Two push buttons lock a removable front cover. Each needs a housing on the cover's inside that guides it. 500 a year.

x from the machine's mid-plane outward, y from the button's axis, z from the bench. The axis lies along x at z 345.
- Bonding face: the cover's side, inner face at x 147, up to z 334.5. A window pane ends at z 303. From y 7 on, a corner post's glued land, 1.3 thick, comes up to z 316.
- Above that, a fixed steel skirt stands at x 148.8, under a roof at z 358.8. A frame arm ends at y -15, and an aluminium tie begins at y 14.0.
- Button: head 15 across, underside at x 144 when out, 3 mm travel inward. Its stem is 4 square, 14 long to a retaining clip that must rest on your part.
- Spring: 7 across, 11 long when fitted, under the head; 4 N, 7 N when pressed.

The button must not turn. A tug on the cover puts 30 N on the head along y.

The button stands above the edge of the cover's side, so the housing needs a body at z 335 to 357 and a foot that comes down to the bonding face. The foot is 4 thick and 20 wide and gives 20 × 16.5 = 330 mm² of bond. A tug of 30 N puts about 0.1 MPa of direct shear on it. The twist counts for more: the axis lies 18.75 above the bond's middle, and 30 × 18.75 = 560 N·mm adds about 0.4 MPa at the corners. Together that is about 0.5 MPa, still little for a structural adhesive.

Inside are three steps. A 15.5 bore guides the head and ends at x 141, which stops it after 3 mm. An 8 mm bore holds the spring, with its seat at x 133, 11 below the head. A 4.5 square hole lets the stem through and keeps it from turning. The clip rests on the back face at x 130.

The square hole at the bottom of a stepped bore is awkward to mill, and 500 a year hardly pay for a mould. Printed PA12 makes it in one piece, tough and smooth enough to slide on, with at least 2.2 of wall round the head.

CAD program (build123d, mm):

```python
"""Button housing. About y = 0; its foot is bonded to the cover side."""

from build123d import *

HALF = 150
HEIGHT = 360
SKIRT_Z = 330
BUTTON_Z = 345
BUTTON_D = 15
BUTTON_TRAVEL = 3
BUTTON_BACK = 130
BUTTON_SEAT = 133
BUTTON_HEAD = 144
BUTTON_STEM = 4
T_SHELL = 3
HOUSING_W = 20
X, Y, Z = Vector(1, 0, 0), Vector(0, 1, 0), Vector(0, 0, 1)
CUT = Mode.SUBTRACT
SKETCH_ON = {"x": (Plane.YZ, 1, X), "y": (Plane.XZ, -1, Y), "z": (Plane.XY, 1, Z)}


def facing(point, way, x=None):
    """A place whose z axis points along way."""
    return Plane(point, x_dir=x, z_dir=way).location


def prism(axis, outline, a0, a1, mode=Mode.ADD):
    """Extrudes an outline of corners (u, v) or (u, v, radius) along x, y or z."""
    plane, sign, way = SKETCH_ON[axis]
    with BuildSketch(plane.offset(sign * a0)) as sketch:
        Polygon(*[c[:2] for c in outline], align=None)
        for u, v, r in (c for c in outline if len(c) > 2 and c[2]):
            fillet(sketch.vertices().sort_by_distance((u, v, 0))[0], r)
    extrude(sketch.sketch, amount=a1 - a0, dir=way, mode=mode)


def block(xs, ys, zs, r=0, axis="z", mode=Mode.ADD):
    """A block between pairs of coordinates, with its edges along axis rounded."""
    (u0, u1), (v0, v1), (a0, a1) = map(sorted, {"x": (ys, zs, xs), "y": (xs, zs, ys), "z": (xs, ys, zs)}[axis])
    prism(axis, [(u0, v0, r), (u1, v0, r), (u1, v1, r), (u0, v1, r)], a0, a1, mode)


def span(size, middle=0):
    return middle - size / 2, middle + size / 2


def pegs(points, way, d, length, mode=Mode.ADD):
    with Locations(*[facing(p, way) for p in points]):
        Cylinder(d / 2, length, align=(Align.CENTER, Align.CENTER, Align.MIN), mode=mode)


def holes(points, way, d, depth):
    pegs(points, way, d, depth, CUT)


with BuildPart() as housing:
    shell, low = HALF - T_SHELL, SKIRT_Z + 5
    prism("y", [(shell, low - 17), (shell, HEIGHT - 3), (BUTTON_BACK, HEIGHT - 3), (BUTTON_BACK, low), (shell - 4, low, 3), (shell - 4, low - 17)], *span(HOUSING_W))
    for d, x in ((BUTTON_D + 0.5, BUTTON_HEAD - BUTTON_TRAVEL), (8, BUTTON_SEAT)):
        holes([(shell, 0, BUTTON_Z)], -X, d, shell - x)
    block((BUTTON_BACK, BUTTON_SEAT), span(BUTTON_STEM + 0.5), span(BUTTON_STEM + 0.5, BUTTON_Z), mode=CUT)

result = housing.part
```
